Lifting this cover off a gel tank must also cut its power. Origin: tank rim, x forward from its rear edge, y sideways.
- Rests on the rim. The tank is 114 mm wide at the rear, 122 mm from x = 75 to 97, then 86 mm to x = 112.5. A knob reaches x = -5, and a terminal block at x = 46 to 78, up to 16 mm high, reaches y = 67.
- Clears a stud 33.5 mm high at (71, 60), seal ends 34 mm high at y = 43, x = 60 to 87, and a lever 22 mm high at x = 44 to 55.
- Holds two soft lead boots, 8 mm in diameter, at (75.5, -60) and (53, 60). Their shoulders sit 37 mm up and their ribs snap in 6 mm below.
- The live pins part after 9.75 mm of lift; the rim must still be covered then.
- Lets out gas rising near x = 74, but no finger in.
- See-through; 10,000 a year.

The heights under the cover differ a lot, so it rises in three tiers: a low deck on the rim, a hood 37 mm high over the terminals and lever, and a crown 43 mm high over the seal ends. Inside, the hood leaves 1 mm above the stud.

The skirt hangs 10.5 mm, so it still overlaps the rim by 0.75 mm when the pins part. It steps in at the front with the tank and bows out at the rear past the knob.

Each boot passes through an 8 mm hole in a collar. Collar and roof together are 6 mm deep, so the boot's shoulder sits on top and its ribs catch underneath.

A slot in the crown, 4 x 25 mm at x = 74.5, vents the gas and is too narrow for a finger.

Clear PC, injection moulded with 2.5 mm walls, suits the quantity and survives knocks. All walls have 1° of draft, and the holes lie along the pull, so no slides are needed.

CAD program (build123d, mm):

```python
"""Lid."""

from build123d import *

RIB_DRAFT = 1
POST_Y = 60
RED_X = 75.5
BLACK_X = 53
BOOT_D = 8
LID_WALL, LID_DRAFT, LID_EDGE, LID_BLEND, SKIRT_DOWN, HOOD_H, CROWN_H = 2.5, 1, 3, 1.5, 10.5, 37, 43
SKIRT_REAR, SKIRT_BOW, SKIRT_REAR_HALF, SKIRT_TURN, SKIRT_HALF = -4, 5, 67, 52, 72
SKIRT_STEP, SKIRT_FRONT, SKIRT_BAY = 103.5, 118.5, 50
HOOD_REAR, HOOD_BOW, HOOD_HALF, HOOD_FRONT = 34, 5, 70.5, 100.5
CROWN_REAR, CROWN_BOW, CROWN_HALF, CROWN_FRONT, CROWN_NOSE = 52, 3, 54, 99, 17
VENT_X, VENT_W, VENT_L, COLLAR_D, COLLAR_H = 74.5, 4, 25, 12.5, 6
LID_CORNER, LID_NOOK, HOOD_CORNER, CROWN_CORNER, CEILING_EDGE = 4.5, 1.5, 8, 5, 0.5
EJECTOR_MARKS, MARK_D, CROWN_MARK_Y, CROWN_MARK_D = [(43, 60), (88, 60)], 6, 22.5, 12
UP = (Align.CENTER, Align.CENTER, Align.MIN)


def both_sides(half):
    return half + [(x, -y) for x, y in reversed(half)]


def drafted(builder, reach, angle=RIB_DRAFT):
    """A sketch extruded along the vector reach, its sides leaning in by the angle."""
    way, solids = Vector(reach), []
    for face in builder.sketch.faces():
        solid = Solid.extrude(face, way)
        sides = [f for f in solid.faces() if abs(f.normal_at().dot(way)) < 0.01]
        solids.append(solid.draft(sides, Plane(face.center(), z_dir=way), angle))
    return solids


def bowed(x, half, bow, inset):
    """An arc across the lid, from y = -half to half; its middle stands out by bow along x."""
    inward = -inset if bow > 0 else inset
    edge = x + inward * (1 - 2 * abs(bow) / half)
    return ThreePointArc((edge, inset - half), (x + bow + inward, 0), (edge, half - inset))


def lid_plans(inset):
    """Skirt, hood and crown seen from above."""
    with BuildSketch() as skirt:
        with BuildLine():
            rear = bowed(SKIRT_REAR, SKIRT_REAR_HALF, -SKIRT_BOW, inset)
            steps = [(SKIRT_TURN, SKIRT_HALF), (SKIRT_STEP, SKIRT_HALF), (SKIRT_STEP, SKIRT_BAY), (SKIRT_FRONT, SKIRT_BAY)]
            front = Polyline(*both_sides([(x - inset, y - inset) for x, y in steps]))
            TangentArc(front @ 0, rear @ 1, tangent=(-1, 0))
            TangentArc(front @ 1, rear @ 0, tangent=(-1, 0))
        make_face()
        back, _, step, bay = skirt.vertices().group_by(Axis.X)
        left, *nooks, right = step.sort_by(Axis.Y)
        fillet([*back, left, right, *bay], LID_CORNER - inset)
        fillet(nooks, LID_NOOK + inset)
    with BuildSketch() as hood:
        with BuildLine():
            rear = bowed(HOOD_REAR, HOOD_HALF, -HOOD_BOW, inset)
            Polyline(rear @ 1, *both_sides([(HOOD_FRONT - inset, HOOD_HALF - inset)]), rear @ 0)
        make_face()
        corners = hood.vertices().group_by(Axis.X)
        fillet(corners[0], HOOD_CORNER - inset)
        fillet(corners[1], LID_CORNER - inset)
    with BuildSketch() as crown:
        with BuildLine():
            rear, nose = bowed(CROWN_REAR, CROWN_HALF, -CROWN_BOW, inset), bowed(CROWN_FRONT, CROWN_HALF, CROWN_NOSE, inset)
            Line(rear @ 0, nose @ 0)
            Line(rear @ 1, nose @ 1)
        make_face()
        fillet(crown.vertices(), CROWN_CORNER - inset)
    return skirt.sketch, hood.sketch, crown.sketch


def lid_tiers(inset):
    """Skirt, hood and crown as solids; with an inset, the rooms under them."""
    tiers = []
    for plan, low, top in zip(lid_plans(inset), (-SKIRT_DOWN, -1, -1), (LID_WALL, HOOD_H, CROWN_H)):
        with BuildPart() as tier:
            with BuildSketch(Plane.XY.offset(low - inset)) as base:
                add(plan)
            add(drafted(base, (0, 0, top - low), LID_DRAFT))
            if inset:
                chamfer(tier.edges().group_by(Axis.Z)[-1], CEILING_EDGE)
            else:
                fillet(tier.edges().group_by(Axis.Z)[-1], LID_EDGE)
        tiers.append(tier.part)
    return tiers


with BuildPart() as lid:
    for tier in lid_tiers(0):
        add(tier)
    # blends where the hood rises from the deck and the crown from the hood
    for foot in ((HOOD_REAR - HOOD_BOW, 0, LID_WALL), (CROWN_REAR - CROWN_BOW, 0, HOOD_H)):
        fillet(lid.edges().sort_by_distance(foot)[0], LID_BLEND)
    for tier in lid_tiers(LID_WALL):
        add(tier, mode=Mode.SUBTRACT)
    with Locations((RED_X, -POST_Y, HOOD_H - COLLAR_H), (BLACK_X, POST_Y, HOOD_H - COLLAR_H)):
        Cone(COLLAR_D / 2 - 0.1, COLLAR_D / 2, COLLAR_H - 1, align=UP)
        Cylinder(BOOT_D / 2, COLLAR_H, align=UP, mode=Mode.SUBTRACT)
    with Locations(*[(x, y, HOOD_H - LID_WALL) for x, y in both_sides(EJECTOR_MARKS)]):
        Cylinder(MARK_D / 2, 0.1, align=UP, mode=Mode.SUBTRACT)
    with Locations(*[(x, y, CROWN_H - LID_WALL) for x, y in both_sides([(VENT_X, CROWN_MARK_Y)])]):
        Cylinder(CROWN_MARK_D / 2, 0.1, align=UP, mode=Mode.SUBTRACT)
    with BuildSketch(Plane.XY.offset(CROWN_H)):
        with Locations((VENT_X, 0)):
            RectangleRounded(VENT_W, VENT_L, 1)
    extrude(amount=-LID_WALL, mode=Mode.SUBTRACT)

result = lid.part
```
